A 61 kg robot drives along rows of solar panels on wheels 90 mm in diameter, and this part is what touches the glass. It must grip without scratching, and clear a second wheel whose middle is 49 mm along the axle. It goes round an aluminium hub whose core is 78 mm in diameter and 33 mm wide, with 20 mm bosses at its middle and six 8 mm through holes on a 62 mm circle. A wheel may carry 150 N and, if it alone grips, pass on 5 N m in either direction. Sun, dust, -20 to +45 °C. Twelve wheels a robot make 3,600 a year.

At 3,600 a year a mould pays, and with a mould the tyre can be formed directly on its hub. I use TPU, which is soft on glass and tough against grit.

The material flows through the hub's six holes and joins both sides, so the tyre is keyed and does not depend on a bond. At 5 N m the force on the 31 mm radius is 161 N, or 27 N a hole. Each 8 mm plug would have to shear at both ends, over 100 mm², so it sees about 0.27 MPa.

The tread is 6 mm thick over the core, and the sides are 6 mm thick too and reach in to the bosses, which makes an even wall for moulding. The tyre is 45 mm wide. Its face is slightly crowned, with 8 mm shoulders, so no edge digs in at a panel's joint. The mould parts at the crown.

CAD program (OpenSCAD, mm):

```openscad
// Tyre.

$fn = 128;

eps = 0.01;

WHEEL_D = 90;
TYRE_W = 45;
TYRE_EDGE = 8;
TYRE_CROWN = 0.5;
BOSS_D = 20;
// core under the tread
HUB_D = 78;
HUB_W = 33;
HUB_EDGE = 2;
// the tyre is moulded through them, which keys it
HUB_HOLES = 6;
HUB_HOLE_D = 8;
HUB_PCD = 62;

module hub_core() {
    difference() {
        rotate_extrude()
            polygon([
                [0, -HUB_W / 2],
                [HUB_D / 2 - HUB_EDGE, -HUB_W / 2],
                [HUB_D / 2, -HUB_W / 2 + HUB_EDGE],
                [HUB_D / 2, HUB_W / 2 - HUB_EDGE],
                [HUB_D / 2 - HUB_EDGE, HUB_W / 2],
                [0, HUB_W / 2]
            ]);
        for (i = [0 : HUB_HOLES - 1])
            rotate([0, 0, i * 360 / HUB_HOLES])
                translate([HUB_PCD / 2, 0, 0])
                    cylinder(d = HUB_HOLE_D, h = HUB_W + 2 * eps, center = true);
    }
}

module tyre_body() {
    sag = TYRE_CROWN * 2;
    shoulder = WHEEL_D / 2 - sag;
    crown_r = (pow(TYRE_W / 2, 2) + pow(sag, 2)) / (2 * sag);
    crown_a = asin(TYRE_W / 2 / crown_r);
    steps = 12;

    rotate_extrude()
        intersection() {
            // rounded shoulders, with the far side cut off at the axis
            offset(r = TYRE_EDGE) offset(delta = -TYRE_EDGE)
                polygon(concat(
                    [[-shoulder, TYRE_W / 2], [-shoulder, -TYRE_W / 2]],
                    [for (i = [0 : steps])
                        let (a = crown_a * (2 * i / steps - 1))
                        [WHEEL_D / 2 - crown_r + crown_r * cos(a), crown_r * sin(a)]]
                ));
            translate([0, -TYRE_W])
                square([WHEEL_D, 2 * TYRE_W]);
        }
}

difference() {
    tyre_body();
    hub_core();
    cylinder(d = BOSS_D, h = TYRE_W + 2 * eps, center = true);
}
```
